Please design the iron core of a small AC electromagnet, 1,500 a year. It pulls a flat armature, 46 mm high and 20 mm wide, across a 0.9 mm gap, with 50 N at the peak.

Origin at the middle of the pole faces. The coil has 4,600 turns on 220 V, 50 Hz. Its bobbin is 30 mm long, with an eye of 11.6 mm (vertical) x 20.6 mm and flanges 32.4 mm high. The core is welded to a steel mount whose face is 38 mm behind the poles. Both stand on a slideway 26 mm below the pull line, which has a 10 mm wide slot along its middle. With the clamp screws slack, the core must not tip while the fitter slides it. The ceiling is 27 mm above the pull line. The air is dry.

Alternating flux needs laminations, and 1,500 cores of 40 sheets each make 60,000 stampings a year, enough to pay for a die. I use 0.5 mm M400-50A in one E-shaped outline, stacked 20 mm and welded.

The centre leg is 11 mm high, which leaves 0.3 mm a side in the bobbin's eye. Peak flux is 311 V/(314/s x 4,600) = 0.215 mWb, and over 11 x 20 mm that is 0.98 T, well short of saturation. Only about half of it crosses straight between the pole faces; the rest leaks or spreads around them. The outer legs and the back carry half the flux and are half as wide, 5.5 mm. Windows 12 mm high clear the flanges by 1.3 mm, and the E comes out 46 mm high like the armature.

A foot 12 mm long reaches 3 mm below the lower leg to the slideway, starting 5 mm behind the poles. It bridges the slot and stops the core tipping forward. The poles are ground after welding, so that they lie in one plane.

The model, in build123d:

```python
"""Core."""

from build123d import *

BEAM_Z = 36
BEAM_H = 18
MAGNET_Z = 71
LEG, CORE_WINDOW, CORE_L, STACK = 5.5, 12, 38, 20  # outer legs and back are one LEG wide, the centre leg two
CORE_H = 4 * LEG + 2 * CORE_WINDOW
SOLE_Z = BEAM_Z + BEAM_H / 2 - MAGNET_Z
CORE_FOOT_X, CORE_FOOT_L = 5, 12  # from the poles

with BuildPart() as core:
    with BuildSketch(Plane.XZ):
        Rectangle(CORE_L, CORE_H, align=(Align.MIN, Align.CENTER))
        with Locations((CORE_FOOT_X, SOLE_Z)):
            Rectangle(CORE_FOOT_L, LEG, align=Align.MIN)
        with GridLocations(0, 2 * LEG + CORE_WINDOW, 1, 2):
            Rectangle(CORE_L - LEG, CORE_WINDOW, align=(Align.MIN, Align.CENTER), mode=Mode.SUBTRACT)
    extrude(amount=STACK / 2, both=True)

result = core.part
```
